- One wall of the triangular column that forms a robot's sliding leg. Three equal walls are welded at their long edges, each with its inner face 28 mm from the column's axis.
- Datum: the foot plate on which the wall stands.
- Two guide blocks, 54 wide and 50 long, are screwed to the outside at heights of 474 and 657 mm, each by four M5 screws on a 40 mm square. Both must seat in one plane, 32.5 mm from the axis.
- Room: a window leaves 36.6 mm from axis to outer face, and the bellows on the rods, above and below the blocks, leave 34.5 mm. At full lift, a plate stops everything 711 mm above the foot.
- Load: the whole column bends with up to 1,450 N·m at the lower block.
- 120 a year, outdoors.

Straight seats matter most, since six blocks must run on three parallel rods and welding bends a long column. The plate is therefore 5 mm thick, with its outside at 33 mm, and 0.5 mm is ground off at each block once the column is welded. Each seat is 56 mm long for a 50 mm block. The remaining 4.5 mm holds more than five turns of M5.

S235 is enough. At the lower block each wall is ground to 4.5 mm and has two M5 holes abreast. Three such walls have a section modulus of about 17,600 mm³ there, so 1,450 N·m gives roughly 82 MPa.

The width is 97 mm, which is 2 × √3 × 28. At that width the inner edges of neighbouring walls just meet, and the open outer corner takes the weld without any bevelling.

The plate is laser cut 707 mm long, 4 mm short of the stop at full lift. The threads are tapped after grinding, square to the finished seats.

CAD program (build123d, mm):

```python
"""Column plate, lying on its inner face: y is the height above the foot, and z points out of the column.

FOOT_Z and BLOCK_Z are heights above the ground.
"""

import math
from collections import namedtuple
from functools import cache
from build123d import *

Bore = namedtuple("Bore", "at along d depth kind fine", defaults=("drill", None))  # kind: drill, sink (with a chamfered mouth), ream or tap; fine: the pitch of a fine thread
Z = Vector(0, 0, 1)
BASE = (Align.CENTER, Align.CENTER, Align.MIN)
BOTH = (-1, 1)
LEAD_IN = 0.5


def square(a, b=None):
    """The four corners of a pattern a by b."""
    return [(i * a / 2, j * (b or a) / 2) for i in BOTH for j in BOTH]


def down(points, top, d, depth=None, kind="drill"):
    """Holes from a face at z = top, right through unless a depth is given."""
    return [Bore((x, y, top), (0, 0, -1), d, depth or top, kind) for x, y in points]


FOOT_Z, FOOT_T = 504, 12
FOOT_TOP = FOOT_Z + FOOT_T
COLUMN_IN, COLUMN_T, COLUMN_L = 28, 5, 707
SEAT_W, SEAT_DEPTH = 56, 0.5  # the blocks' seats are ground on the welded column
COLUMN_W = 2 * math.sqrt(3) * COLUMN_IN
BLOCK_HOLES = 40
BLOCK_Z = (990, 1173)
COLUMN_HOLES = down([(x, z - FOOT_TOP + y) for z in BLOCK_Z for x, y in square(BLOCK_HOLES)], COLUMN_T - SEAT_DEPTH, 5, kind="tap")


def frame(origin, z=Z, x=None):
    """A place: its origin, the way its z points, and the way its x points."""
    return Location(Plane(origin, x_dir=x, z_dir=z) if x is not None else Plane(origin, z_dir=z))


def drill(bores):
    """Cuts holes in the part that is being built."""
    for d, depth in {(b.d, b.depth) for b in bores}:
        with Locations(*[frame(Vector(b.at) - Vector(b.along), b.along) for b in bores if (b.d, b.depth) == (d, depth)]):
            Cylinder(d / 2, depth + 2, align=BASE, mode=Mode.SUBTRACT)
    for b in bores:
        if b.kind == "sink":
            lead_in(b.at, -Vector(b.along), b.d)


def lead_in(at, out, d):
    """Chamfers the mouth of a bore in the part that is being built."""
    with Locations(frame(at, -Vector(out))):
        Cone(d / 2 + LEAD_IN, d / 2 - LEAD_IN, 2 * LEAD_IN, align=BASE, mode=Mode.SUBTRACT)


@cache
def make_column_plate():
    with BuildPart() as part:
        Box(COLUMN_W, COLUMN_L, COLUMN_T, align=(Align.CENTER, Align.MIN, Align.MIN))
        with Locations(*[(0, z - FOOT_TOP, COLUMN_T - SEAT_DEPTH) for z in BLOCK_Z]):
            Box(COLUMN_W, SEAT_W, SEAT_DEPTH, align=BASE, mode=Mode.SUBTRACT)
        drill(COLUMN_HOLES)
    return part.part


result = make_column_plate()
```
